At the tail of a mobile robot stand two slotted uprights, 30 mm square. Under each, a short horizontal bar is wanted as a low place to attach light fittings. Take the upright's centre as datum. The bar's top touches the upright's end, and its inner side lies against a steel plate 15 mm towards the robot's middle. That plate has a hole for an M6 screw, 15 mm below the upright's end and in line with its centre.

A towed cart's crate can swing to within 88 mm behind the datum, and the bar must stay well clear of it. The dolly under the crate swings in further, to 45 mm behind the datum, with its top 40 mm below the upright's end. The robot's rear safety scanner looks across 48 mm below that end, and nothing may hang into its view. No towing load passes through the bar. It gets wet now and then, and 200 are needed a year.

Fittings that suit the upright should suit this bar too, so I use the same kind of stock: 30 mm square profile in 6063-T6 with an 8 mm slot in each side. Sawing it to length is the only work. The alloy stands wet floors without paint.

The slot on the inner side takes an M6 slot nut. One screw through the steel plate holds the bar, with no drilling, and the upright's end above it keeps it from turning. The outer slot stays free for fittings. The lower slot must stay empty, and no fitting may reach below the bar: at full swing the dolly passes 10 mm under the bar's rear end, and the scanner looks across 18 mm under the bar.

The length is 65 mm. The bar starts flush with the upright's front face, 15 mm ahead of its centre, and ends 50 mm behind it. With a 3 mm end cap that leaves 35 mm, measured fore and aft, to the swinging crate, enough for a cart that sits slightly askew. A longer bar would hold more fittings, but would use up that margin.

CAD program (build123d, mm):

```python
"""Upright foot. Drawn standing: z runs rearward along the bar's middle, from its front end, 15 ahead of the upright's centre."""

from build123d import *

UPRIGHT = 30
STUB_L = 65
T_SLOT, T_LIP, T_WIDE, T_DEEP, T_CORE = 8.2, 2.2, 16.5, 9, 6.8  # 30 series, slot 8


def outline(*corners, on=Plane.XY):
    """A face through corners (x, y); a third number rounds that corner, or chamfers it if it is negative."""
    with BuildSketch() as face:
        Polygon(*[c[:2] for c in corners], align=None)
        for x, y, size in (c for c in corners if len(c) > 2 and c[2]):
            corner = face.vertices().sort_by_distance((x, y, 0))[0]
            fillet(corner, size) if size > 0 else chamfer(corner, -size)
    return on * face.sketch


def upright_section():
    half = UPRIGHT / 2
    slot = [(half + 1, T_SLOT / 2), (half - T_LIP, T_SLOT / 2), (half - T_LIP, T_WIDE / 2), (half - 5, T_WIDE / 2), (half - T_DEEP, T_WIDE / 2 - 4)]
    with BuildSketch() as section:
        RectangleRounded(UPRIGHT, UPRIGHT, 2)
        Circle(T_CORE / 2, mode=Mode.SUBTRACT)
        with PolarLocations(0, 4):
            add(outline(*slot, *[(x, -y) for x, y in slot[::-1]]), mode=Mode.SUBTRACT)
    return section.sketch


with BuildPart() as stub:
    extrude(upright_section(), amount=STUB_L)

result = stub.part
```
